One rotor part of a wind turbine carries three blades on its back and generator magnets on its front, and closes their magnetic circuit. For each blade, x runs outward along it and y toward its trailing edge, from the rotor's axis.

- Hub: 140 mm body; flange on the front with six M12 screws on 166 mm.
- Front: 24 magnets at radius 190 to 270 mm; their frame, three M5 on 566 mm; nine 24 mm spacers, M12, on 636 mm.
- Back, per blade: bearing blocks, M12 at x -123 and 264.5, y 88 and 162; spring bracket, M8 at x 193 and 257, y -155; 12 mm dowels at (-123, 125) and (225, -163).
- Linkage ring on the back: six M5 on 158 mm.
- Cooling air must enter from behind.
- Loads: estimated 6 kN outward per blade, 2.7 kN per spring, 3.5 kN m bending.
- Cover: 678 mm inside.
- Outdoors; 300 a year.

Everything here sits on one of two parallel faces, so a flat disc is enough. It is S355 because the magnets need steel behind them to lead their flux from pole to pole. Bare, it would rust outdoors, so it is zinc plated; the bore, the reamed holes and the threads are cut with room for the zinc.

The disc is laser cut, then faced on both sides, since magnets and bearing blocks both take their position from it. Its 660 mm just covers the spacers. At 20 mm thick, M12 threads get 1.7 diameters of steel, so the blades need no nuts among the magnets.

Bolts in clearance holes could slip under the blades' pull, so a dowel takes it: 6,000 N on 113 mm² is 53 MPa of shear. A second one takes the spring's push at 24 MPa. Both sit in reamed holes 12 mm deep, from the back.

Three 40 mm holes at radius 135 mm let air in between the hub's flange and the magnets. The hub's body centres in the 140 mm bore. This is turned to size after the laser cutting, in one clamping with a face, since a laser's edge in plate this thick is tapered and can be some tenths of a millimetre out.

CAD program (build123d, mm):

```python
"""Hub plate. Carries the blades on its back and is the generator's rear magnet disc."""

from build123d import *

DISC_D = 660
PLATE_T = 20
CAGE_PCD = 566
CAGE_SCREWS = 3
CAGE_START = 52.5
SPACERS = 9
SPACER_PCD = 636
SPACER_START = 11.5
HUB_D = 140
HUB_PCD = 166
HUB_SCREWS = 6
VENT_R = 135
VENT_D = 40
VENT_START = 75
BLADES = 3
PITCH_Y = 125
END_SUPPORT_X = -110
OUTER_SUPPORT_X = 252
OUTER_SUPPORT_T = 25
SUPPORT_BOLT_Y = 37
HEEL_BOLT = -13
ROD_X = 225
DOWEL_D = 12
DOWEL_SUNK = 12
BRACKET_DOWEL = 40
LINK_PCD = 158
SPRING_Y = -72
SPRING_FITTED = 114
GUIDE_FLANGE = 9
BRACKET_T = 8
BRACKET_SCREW = (32, 48)
CLEAR = {5: 5.5, 6: 6.6, 8: 9, 10: 11, 12: 13.5, 16: 17.5, 20: 22, 24: 26, 30: 33}
BRACKET_Y = SPRING_Y - SPRING_FITTED - GUIDE_FLANGE
FLIP = Rot(180, 0, 0)


def around(count, radius=0, z=0, start=0):
    """Places spaced evenly about z, each with its x outward."""
    return [Rot(0, 0, start + 360 * k / count) * Pos(radius, 0, z) for k in range(count)]


HUB_HOLES = around(HUB_SCREWS, HUB_PCD / 2)
LINK_HOLES = around(HUB_SCREWS, LINK_PCD / 2, start=180 / HUB_SCREWS)
SPACER_HOLES = around(SPACERS, SPACER_PCD / 2, start=SPACER_START)
CAGE_HOLES = around(CAGE_SCREWS, CAGE_PCD / 2, start=CAGE_START)
VENT_HOLES = around(BLADES, VENT_R, start=VENT_START)
SUPPORT_HOLES = [Pos(x, PITCH_Y + side * SUPPORT_BOLT_Y) for x in (END_SUPPORT_X + HEEL_BOLT, OUTER_SUPPORT_X + OUTER_SUPPORT_T / 2) for side in (-1, 1)]
BRACKET_HOLES = [Pos(ROD_X + side * BRACKET_SCREW[0], BRACKET_Y - BRACKET_T + BRACKET_SCREW[1]) for side in (-1, 1)]
DOWEL_HOLES = [arm * Pos(*spot) * FLIP for arm in around(BLADES) for spot in ((END_SUPPORT_X + HEEL_BOLT, PITCH_Y), (ROD_X, BRACKET_Y - BRACKET_T + BRACKET_DOWEL))]

with BuildPart() as part:
    with BuildSketch():
        Circle(DISC_D / 2)
        for places, diameter in (([Pos()], HUB_D), (HUB_HOLES, 12), (LINK_HOLES + CAGE_HOLES, 5), (SPACER_HOLES, CLEAR[12]), (VENT_HOLES, VENT_D),
                                 ([arm * hole for arm in around(BLADES) for hole in SUPPORT_HOLES], 12), ([arm * hole for arm in around(BLADES) for hole in BRACKET_HOLES], 8)):  # 5, 8 and 12 are tapped
            with Locations(*places):
                Circle(diameter / 2, mode=Mode.SUBTRACT)
    extrude(amount=PLATE_T)
    with Locations(*DOWEL_HOLES):
        Hole(DOWEL_D / 2, DOWEL_SUNK)  # the dowels take the blades' pull and the springs' push

result = part.part
```
